Front label for the control side of an ionizer bar. It frames the machined openings and shows the user where each dial stands.

Panel positions, x from the bar's middle and y from its crown; the side is flat from y 13 to 41.5 and curves away gently above:
- Plug openings: x −135 to −117 and −112.5 to −98, both y 14.5 to 32, corners 2 mm.
- Eight 5 mm lamp holes at y 32.5: x −87.5, −79, −69.5, −61, −52.5, −43, −34.5 and −26. A diffusing film lies flush over them.
- Two ten-position dials, 6 mm holes, at x −16.5 and −0.5, y 32.5.
- One trimmer, 3.8 mm hole, at x −0.5, y 17.5.
- The bar's end is at x −140; another label begins at x 28.

The dial marks must survive regular alcohol wipes and screwdriver slips. 6,000 a year, 0 to 50 °C.

Adhesive polyester film stands up to alcohol and lies flat on the panel. A laser cuts the outline and windows and engraves the dial marks in one setting, so they line up and no cutting die is needed.

The film is 0.4 mm thick. That leaves 0.1 mm under ticks engraved 0.3 mm deep, which a wipe can't remove as it could surface ink. Each dial has ten ticks, 0.2 mm wide, between radii of 3.8 and 5 mm, just outside its 6 mm hole. They start from the x axis, because the dial's screwdriver slot steps round by 36° from there. Ticks that started from the y axis would stand 18° off, and the slot would always stop midway between two. Ten ticks all alike wouldn't tell one position from another, so the tick at each dial's zero runs out to a radius of 6 mm, 1 mm past the others, and the user can count clockwise from it. It points along x, away from the lamps; toward them, the first dial's would end only 0.5 mm from a lamp window.

The slot's two ends are alike too, which this label can't cure. The control board's designer is asked for dials that count up clockwise and have an arrowhead about 1.2 mm wide, twice the slot's width, on the end of the slot that meets the long tick at zero. Without the arrowhead, zero and five will look the same.

The outline runs from x −138.5 to 25 and y 12.5 to 41, with 1.5 mm corners. Its top edge runs 0.5 mm past the flat, where the side has hardly begun to curve. Lamp windows are 6 mm squares with 1 mm corners. They stand 0.5 mm clear of the 5 mm holes, so they cut off no light. The narrowest web, 2 mm above the plug openings, is still wide enough to handle and stick down.

The part in CadQuery (millimetres):

```python
"""Overlay, engraved face toward +Z. Seen from the front with the crown up, x runs to the left and y down."""

import cadquery as cq

OVERLAY = (-138.5, 25, 12.5, 41, 1.5)
JACK_WINDOWS = [(-135, -117, 14.5, 32, 2), (-112.5, -98, 14.5, 32, 2)]
ROW_Y, LAMP, LAMP_PITCH, LAMP_GROUPS = 32.5, 6, 8.5, [(-87.5, 2), (-69.5, 3), (-43, 3)]
LAMPS = [(x + k * LAMP_PITCH, ROW_Y) for x, count in LAMP_GROUPS for k in range(count)]
DIALS, DIAL_D, TRIMMER, TRIMMER_D = [(-16.5, ROW_Y), (-0.5, ROW_Y)], 6, (-0.5, 17.5), 3.8
TICKS, TICK_R0, TICK_R1, TICK_W, TICK_DEEP = 10, 3.8, 5, 0.2, 0.3
ZERO_R1 = 6  # the tick at a dial's zero runs out past the others
OVERLAY_T = 0.4  # thick enough for engraved ticks


def plate(x0, x1, y0, y1, r):
    return (
        cq.Workplane("XY")
        .box(x1 - x0, y1 - y0, OVERLAY_T, centered=False)
        .edges("|Z")
        .fillet(r)
        .translate((x0, y0, 0))
    )


overlay = plate(*OVERLAY)
for window in JACK_WINDOWS:
    overlay = overlay.cut(plate(*window))
for x, y in LAMPS:
    overlay = overlay.cut(plate(x - LAMP / 2, x + LAMP / 2, y - LAMP / 2, y + LAMP / 2, 1))
for places, d in ((DIALS, DIAL_D), ([TRIMMER], TRIMMER_D)):
    overlay = overlay.cut(cq.Workplane("XY").pushPoints(places).circle(d / 2).extrude(OVERLAY_T))

for x, y in DIALS:
    ticks = (
        cq.Workplane("XY", origin=(x, y, OVERLAY_T))
        .polarArray((TICK_R0 + TICK_R1) / 2, 0, 360, TICKS)  # from the x axis, as the dial's slot steps
        .rect(TICK_R1 - TICK_R0, TICK_W)
        .extrude(-TICK_DEEP)
    )
    zero = (
        cq.Workplane("XY", origin=(x + (TICK_R0 + ZERO_R1) / 2, y, OVERLAY_T))
        .rect(ZERO_R1 - TICK_R0, TICK_W)
        .extrude(-TICK_DEEP)
    )
    overlay = overlay.cut(ticks).cut(zero)

result = overlay
```
